Design the casing that closes the rear of a servo motor and carries its resolver and plugs. From its front joint and the shaft's axis: a 167.99 mm spigot enters 7 mm, with an O-ring; a 4 mm dowel enters 6 mm at (-49.5, -72.5); four M8 x 55 screws at (±44, ±79) run forward, the last 15 mm in threads. A brake, 130 mm across, reaches 28.3 mm in. At 40 mm, facing rearward, sits the 56 mm flange of a 52.4 mm resolver, to be centred within 0.05 mm, with M3 clamps on a 31.5 mm radius at 60, 180 and 300 degrees. The same face takes three plugs (six M3, at (-18.5, 60.5), (-25, 60.5), (-24, -31.3), (-30.5, -31.3), (-19, -64.1) and (-25.5, -64.1)), an M4 earth screw at (25, 21.5), and a gasketed cover with M5 screws at (-60.5, ±44) and (39.5, ±62), outside its seal. Two plugs, up to 24 x 20 mm endwise, must pass from the brake's side. The harness leaves toward -X, 76 mm wide. Stay within 110 mm of the axis. IP65, 115 C, 3,000 yearly.

So many bosses and openings in a thin shell at 3,000 a year call for pressure die casting, in A380. Outside walls have 0.75 degrees of draft and the core 2 degrees.

The resolver's centring decides the machining. The 168 H6 register and the 52.42 mm resolver bore are turned in one holding, so they share an axis. The floor is 4 mm thick at 36 to 40 mm, and a boss in front lengthens the resolver's bore to 8 mm.

M3 and M4 holes are tapped right through, since they lie inside the cover's seal. The M5 holes lie outside it, so they are blind, in bosses 10 mm tall. Two windows of 26 x 32 mm let the plugs through with room for a grommet.

The M8 screws run through the upper and lower lobes. Eight cored pockets keep the lobes' corners thin, and four of them open into the screws' holes. A rim stands 11 mm behind the floor, open for 80 mm where the harness leaves. One side is slanted.

The part in build123d (millimetres):

```python
"""Rear housing."""

import functools
from math import cos, radians, sin, sqrt, tan
from build123d import *

HALF = 178 / 2
LOBE_W, LOBE_R, LOBE_ROOT_R = 108, 8, 8
REAR_L = 51
DRAFT = 1
REGISTER_D = 168
REGISTER_DEPTH = 9
REAR_HOLE_D = 9
REAR_TIES = [(sx * 44, sy * 79) for sx, sy in ((1, 1), (-1, 1), (-1, -1), (1, -1))]
DOWEL_AT = (-49.5, -72.5)
DOWEL_HOLE_L = 6.5
DOWEL_FREE_D = 4.2  # the dowel is fast in the part in front, and only clocks this casing
FLAT_HALF = 47.5
SLANT_FROM, SLANT_TO, SEAM = 24, 66, 0.7
REAR_DRAFT, CORE_DRAFT, REAR_WALL, SLANT_WALL = 0.75, 2, 4, 3
FLOOR_AT, RIM_T, BOSS_L, PLUG_BOSS_L, COVER_BOSS_L = 40, 3, 6, 2, 10
REAR_REGISTER_STOCK = 0.4
SIDE_POCKET = [(86, 21.5, 2.4), (86, 50.5, 4.5), (71.5, 50.5, 2.4)]  # x, y and radius of each corner
SCREW_POCKET = [(21.5, 86, 2.4), (45, 86, 2.4), (45, 74.4, 2.4)]
RIDGE_CORE_H = 7  # the core rises this far into the ridge behind the slant
WINDOW_AT, WINDOW_W, WINDOW_H, WINDOW_R, WINDOW_DRAFT = (15.5, 51), 26, 32, 5, 4  # power and brake plugs pass these on their leads
RIM_GAP_W = 80  # the harness's exit, 76 wide, passes the rim here
RESOLVER_D = 52.4
CLAMP_R = 31.5
CLAMP_ANGLES = (60, 180, 300)
POWER_PLUG, SIGNAL_PLUG, BRAKE_PLUG = ((-14.5, 48.5), 2, 2, 7.62, 25, 1), ((-20, -42), 3, 3, 4.2, 18, 1), ((-15, -55.5), 2, 1, 4.2, 12, -1)
PLUG_RIM = 0.9
PLUG_FOOT_W = 7
PLUG_SCREW_X = (-4, -10.5)
EARTH_AT = (25, 21.5)
COVER_SCREWS = [(x, side * y) for x, y in ((-60.5, 44), (39.5, 62)) for side in (-1, 1)]
COVER_THREAD_L = 8.5
COARSE = {3: 0.5, 4: 0.7, 5: 0.8, 6: 1, 8: 1.25, 10: 1.5, 12: 1.75}
UP = (Align.CENTER, Align.CENTER, Align.MIN)


def polar(r, angle):
    return r * cos(radians(angle)), r * sin(radians(angle))


def lean(height, draft=DRAFT):
    """How far a drafted wall moves in over that height."""
    return height * tan(radians(draft))


def half_section(points):
    """The section to revolve about Z, from corners (r, z) or (r, z, fillet)."""
    with BuildSketch(Plane.XZ) as section:
        Polygon(*[p[:2] for p in points], align=None)
        for r, z, radius in (p for p in points if len(p) == 3):
            fillet(section.vertices().sort_by_distance((r, z, 0))[0], radius)
    return section.sketch


def lobed(z=0, inset=0, width=LOBE_W, corner=LOBE_R, slant=0):
    """The frame's outline: a circle with four lobes. With a slant, the lobes' outer faces fall away toward their corners; this part has none."""
    r, w, corner, root = HALF - inset, width / 2 - inset, corner - inset, LOBE_ROOT_R + inset
    flat = FLAT_HALF - lean(inset, slant / 2) if slant else w - corner
    centre = Vector(w - corner, r - lean(w - corner - flat, slant) - corner / cos(radians(slant)))
    hollow = Vector(w + root, sqrt((r + root) ** 2 - (w + root) ** 2))
    foot = hollow * (r / (r + root))
    with BuildLine() as side:
        shoulder = centre + Vector(polar(corner, 90 - slant))
        if slant:
            Line((flat, r), shoulder)
        RadiusArc(shoulder, (w, centre.Y), corner)
        Line((w, centre.Y), (w, hollow.Y))
        RadiusArc((w, hollow.Y), foot, -root)
        mirror(about=Plane((0, 0, 0), z_dir=(1, -1, 0)))
        RadiusArc(foot, (foot.Y, foot.X), r)
        Line((-flat, r), (flat, r))
    with BuildSketch(Plane.XY.offset(z)) as outline:
        make_face([edge.rotate(Axis.Z, turn) for turn in (0, 90, 180, 270) for edge in side.edges()])
    return outline.sketch


def drill_section(d, depth, point=140):
    """A drilled hole from z = 0 to its full depth, with the drill's point beyond."""
    return half_section([(0, 0), (d / 2, 0), (d / 2, depth), (0, depth + d / 2 / tan(radians(point / 2)))])


@functools.cache
def drilled(d, depth):
    with BuildPart() as hole:
        revolve(drill_section(d, depth), Axis.Z)
    return hole.part


@functools.cache
def tapped(d, depth, pitch=None):
    """A blind thread along +Z, with its tap drill three pitches deeper."""
    pitch = pitch or COARSE[d]
    with BuildPart() as hole:
        add(drilled(round(d - pitch + 0.01, 1), depth + 3 * pitch))
        Cylinder(d / 2, depth, align=UP)
    return hole.part


def facing_front(z):
    """A plane at z for features that run toward the front; X and Y keep their places through mirrored()."""
    return Plane((0, 0, z), x_dir=(1, 0, 0), z_dir=(0, 0, -1))


def mirrored(places):
    return [(x, -y) for x, y in places]


def register_bore(z, way):
    """The bore that takes a register spigot, from its mouth at z inward, as (r, z)."""
    r = REGISTER_D / 2
    return [(r + 0.6, z), (r, z + way * 1.5), (r, z + way * REGISTER_DEPTH)]


def slant_plane(inset=0):
    """The slanted +X side of the rear housing, facing outward."""
    return Plane((HALF, 0, SLANT_FROM), z_dir=(REAR_L - SLANT_FROM, 0, HALF - SLANT_TO)).offset(-inset)


def plug_face(plug):
    """Width and height of a plug's mouth."""
    _, columns, rows, pitch, *_ = plug
    return columns * pitch + 2 * PLUG_RIM, rows * pitch + 2 * PLUG_RIM


def plug_screws(plug):
    """The screw holes in a plug's foot, measured from its mouth."""
    return [(x, plug[-1] * (plug_face(plug)[0] + PLUG_FOOT_W) / 2) for x in PLUG_SCREW_X]


PLUG_SCREWS = [(plug[0][0] + x, plug[0][1] + y) for plug in (POWER_PLUG, SIGNAL_PLUG, BRAKE_PLUG) for x, y in plug_screws(plug)]
FLOOR_THREADS = {4: [EARTH_AT], 3: [*(polar(CLAMP_R, angle) for angle in CLAMP_ANGLES), *PLUG_SCREWS]}
CEILING = FLOOR_AT - REAR_WALL
BOSS_FRONT, RESOLVER_BOSS_FRONT = CEILING - BOSS_L, CEILING - 4
RESOLVER_POCKET_R = (RESOLVER_D + 0.02) / 2


def floor_boss(r, front):
    """A boss under the rear housing's floor, with draft and a root radius."""
    with BuildPart() as boss:
        revolve(half_section([(0, front), (r, front), (r + 0.5, CEILING, 0.8), (r + 2, CEILING), (r + 2, CEILING + 1), (0, CEILING + 1)]), Axis.Z)
    return boss.part


def corner_pockets():
    """Eight cored pockets that keep the corners of the lobes thin."""
    with BuildPart() as pockets:
        for corners in (SIDE_POCKET, SCREW_POCKET[::-1]):
            with BuildSketch(Plane.XY.offset(-1)) as pocket:
                Polygon(*[corner[:2] for corner in corners], align=None)
                for x, y, radius in corners:
                    fillet(pocket.vertices().sort_by_distance((x, y, 0))[0], radius)
            extrude(amount=CEILING + 1, taper=CORE_DRAFT)
        mirror(about=Plane.XZ)
        mirror(about=Plane.YZ)
    return pockets.part


@functools.cache
def rear_room():
    """The cast room round the brake, less the bosses that hang from the floor."""
    r = REGISTER_D / 2 - REAR_REGISTER_STOCK
    with BuildPart() as ridge:
        with BuildSketch(Plane.XY.offset(CEILING - 3)):
            Circle(r - lean(CEILING, CORE_DRAFT) - 0.5)
            split(bisect_by=Plane.YZ.offset(SLANT_TO))
        extrude(amount=RIDGE_CORE_H + 3, taper=CORE_DRAFT)
    with BuildPart() as room:
        revolve(half_section([(0, -1), (r + lean(1, CORE_DRAFT), -1), (r - lean(CEILING, CORE_DRAFT), CEILING, 2), (0, CEILING)]), Axis.Z)
        add(floor_boss(RESOLVER_POCKET_R + 3, RESOLVER_BOSS_FRONT), mode=Mode.SUBTRACT)
        for d, places in FLOOR_THREADS.items():
            for place in places:
                with Locations(place):
                    add(floor_boss(d / 2 + 2, CEILING - PLUG_BOSS_L if place in PLUG_SCREWS else BOSS_FRONT), mode=Mode.SUBTRACT)
        with Locations(*COVER_SCREWS):
            add(floor_boss(5, CEILING - COVER_BOSS_L), mode=Mode.SUBTRACT)
        add([corner_pockets(), ridge.part])
        split(bisect_by=slant_plane(SLANT_WALL), keep=Keep.BOTTOM)
    return room.part


@functools.cache
def rear_body():
    """The rear housing as cast, with its sunk floor and the two lead windows, before any bore."""
    rim = REAR_L - FLOOR_AT
    with BuildPart() as tray:
        loft([lobed(FLOOR_AT, RIM_T), lobed(REAR_L + 1, RIM_T - lean(rim + 1, CORE_DRAFT))], ruled=True)
        split(bisect_by=Plane((SLANT_TO - RIM_T, 0, REAR_L), z_dir=(1, 0, -lean(1, CORE_DRAFT))), keep=Keep.BOTTOM)
    with BuildPart() as body:
        loft([lobed(), lobed(REAR_L, lean(REAR_L, REAR_DRAFT))], ruled=True)
        split(bisect_by=slant_plane(), keep=Keep.BOTTOM)
        add(tray.part, mode=Mode.SUBTRACT)
        with BuildSketch(Plane.XY.offset(FLOOR_AT)):
            with Locations((-HALF, 0)):
                Rectangle(4 * RIM_T, RIM_GAP_W)
        extrude(amount=rim + 1, taper=-2 * CORE_DRAFT, mode=Mode.SUBTRACT)
        add(rear_room(), mode=Mode.SUBTRACT)
        with BuildSketch(Plane.XY.offset(FLOOR_AT)):
            with Locations(WINDOW_AT, *mirrored([WINDOW_AT])):
                RectangleRounded(WINDOW_W, WINDOW_H, WINDOW_R)
        extrude(amount=-REAR_WALL - 0.5, taper=WINDOW_DRAFT, mode=Mode.SUBTRACT)
    return body.part


with BuildPart() as seam:
    Box(2 * HALF + 2, 2 * HALF + 2, SEAM + 0.2, align=UP)
    loft([lobed(0, SEAM), lobed(SEAM + 0.2, -0.2)], ruled=True, mode=Mode.SUBTRACT)
with BuildPart() as rear:
    add(rear_body())
    add(seam.part, mode=Mode.SUBTRACT)
    revolve(half_section([(0, 0), *register_bore(0, 1), (0, REGISTER_DEPTH)]), Axis.Z, mode=Mode.SUBTRACT)
    Hole(RESOLVER_POCKET_R)
    with Locations(*REAR_TIES):
        Cylinder(REAR_HOLE_D / 2, FLOOR_AT, align=UP, mode=Mode.SUBTRACT)
    with Locations(DOWEL_AT):
        add(drilled(DOWEL_FREE_D, DOWEL_HOLE_L), mode=Mode.SUBTRACT)
    for d, places in FLOOR_THREADS.items():
        with Locations(*places):
            Hole(d / 2)
    with Locations(facing_front(FLOOR_AT)), Locations(*COVER_SCREWS):
        add(tapped(5, COVER_THREAD_L), mode=Mode.SUBTRACT)

result = rear.part
```
